Service staff take this cover off with a screwdriver to change a robot wheel's tyre; it also keeps dirt out of the motor behind it. Distances run outward from the tyre's outer face. The tyre has a recess 63.8 mm in diameter and 0.95 mm deep, round a steel cup of 59.9 mm. The cup's floor, with six open windows between radius 13 and 24 mm, has its back at 0.8 mm and curves into the cup's wall with an outside radius of 4.6 mm. Three tapped steel collars rise 1.1 mm from it at radius 19.5 mm, each 4 mm across, for M2.5 screws with heads 6.5 mm wide and 1.5 mm high. A shaft end 14 mm across stands 0.7 mm proud in the middle. The wheel may extend to 3.5 mm. Expect knocks, damp and detergent; 100,000 are needed each year.

The cover has to clamp rubber for years, and plastic under a screw head creeps. So the heads stop on the steel collars. The collars pass through 4.3 mm holes, and the plastic under each head is 1.14 mm thick against 1.1 mm of collar, which pinches it by just 0.04 mm.

It is moulded in PC-ABS for toughness, with 1.3 mm walls. The rim is 63.7 mm across and 1.3 mm thick in a 0.95 mm recess, so it squeezes the tyre's edge by 0.35 mm and seals it. The closed disc covers the cup's windows.

Screw heads sink into 7.2 mm wells. Six ribs rest on the cup's spokes and back the disc up against knocks. The outer face stands 3.5 mm beyond the tyre, with a rounded edge. The cover fits in any of three positions.

The model, in CadQuery:

```python
"""Outer cover. z runs along the axle, into the wheel; the tyre's outer face lies at z = -23, and outward is -z."""

import math
import cadquery as cq

DRAFT = 1  # degrees, on moulded and cast faces
LEAD_IN = 0.3
GLUE = 0.03  # bond line
TYRE_W = 23
SEAM_D = 63.8
STATOR_D = 53
AIR_GAP = 0.4
MAGNET_T = 1.5
MAGNET_R = STATOR_D / 2 + AIR_GAP
CUP_T = 1.52
CUP_IN = MAGNET_R + MAGNET_T + GLUE
CUP_OUT = CUP_IN + CUP_T
CUP_FLOOR_Z = -22.3
CUP_BACK_Z = CUP_FLOOR_Z - CUP_T
CLAMP_R = 19.5
CLAMP_COLLAR = 1.1
CLAMP_PINCH = 0.04  # the heads press the cover by this much before they stop on the collars
WELL_Z = CUP_BACK_Z - CLAMP_COLLAR - CLAMP_PINCH
SPOKES = 6
CUP_WINDOW_OUT = 24
WALL = 1.3
RIM_R = SEAM_D / 2 - 0.05
BEAD_OUT = 30.5
RIB_W = 0.95
OUTER_Z = -26.5
WELL_D = 7.2
CLAMP_HOLE = 4.3
RIVET_D = 14


def lean(height, angle=DRAFT):
    return height * math.tan(math.radians(angle))


def outline(corners):
    """A closed sketch through (a, b) or (a, b, corner radius); on the XZ plane these are radius and level."""
    points = [corner[:2] for corner in corners]
    sketch = cq.Sketch().polygon(points + points[:1])
    for a, b, radius in (corner for corner in corners if len(corner) == 3):
        sketch = sketch.reset().vertices(cq.selectors.NearestToPointSelector((a, b, 0))).fillet(radius)
    return sketch.reset()


rim_z, inside_z, slope = WALL - TYRE_W, OUTER_Z + WALL, -TYRE_W - OUTER_Z
profile = outline([(0, OUTER_Z), (BEAD_OUT - slope, OUTER_Z, 3), (BEAD_OUT, -TYRE_W, 0.8), (RIM_R - lean(WALL), -TYRE_W, 0.2), (RIM_R, rim_z),
                   (CUP_OUT, rim_z), (CUP_OUT - slope, inside_z, 1.7), (0, inside_z)])
cover = cq.Workplane("XZ").placeSketch(profile).revolve(360, (0, 0, 0), (0, 1, 0))

# ribs and screw bosses lie on the cup's spokes
inside = cq.Workplane("XY", origin=(0, 0, inside_z))
ribs = (
    inside.polarArray(RIVET_D / 2 + 1, 0, 360, SPOKES)
    .rect(CUP_WINDOW_OUT - RIVET_D / 2 - 1, RIB_W, centered=(False, True))
    .extrude(CUP_BACK_Z - inside_z)
)
bosses = (
    cq.Workplane("XY", origin=(0, 0, inside_z))
    .polarArray(CLAMP_R, 0, 360, 3)
    .circle(WELL_D / 2 + WALL)
    .extrude(CUP_BACK_Z - inside_z)
)
wells = (
    cq.Workplane("XY", origin=(0, 0, OUTER_Z))
    .polarArray(CLAMP_R, 0, 360, 3)
    .circle(WELL_D / 2)
    .extrude(WELL_Z - OUTER_Z, taper=2 * DRAFT)
)
cover = cover.union(ribs.union(bosses)).cut(wells)

cover = (
    cover.copyWorkplane(cq.Workplane("XY", origin=(0, 0, CUP_BACK_Z)))
    .polarArray(CLAMP_R, 0, 360, 3)
    .cskHole(CLAMP_HOLE, CLAMP_HOLE + 2 * LEAD_IN, 90)
)

result = cover
```
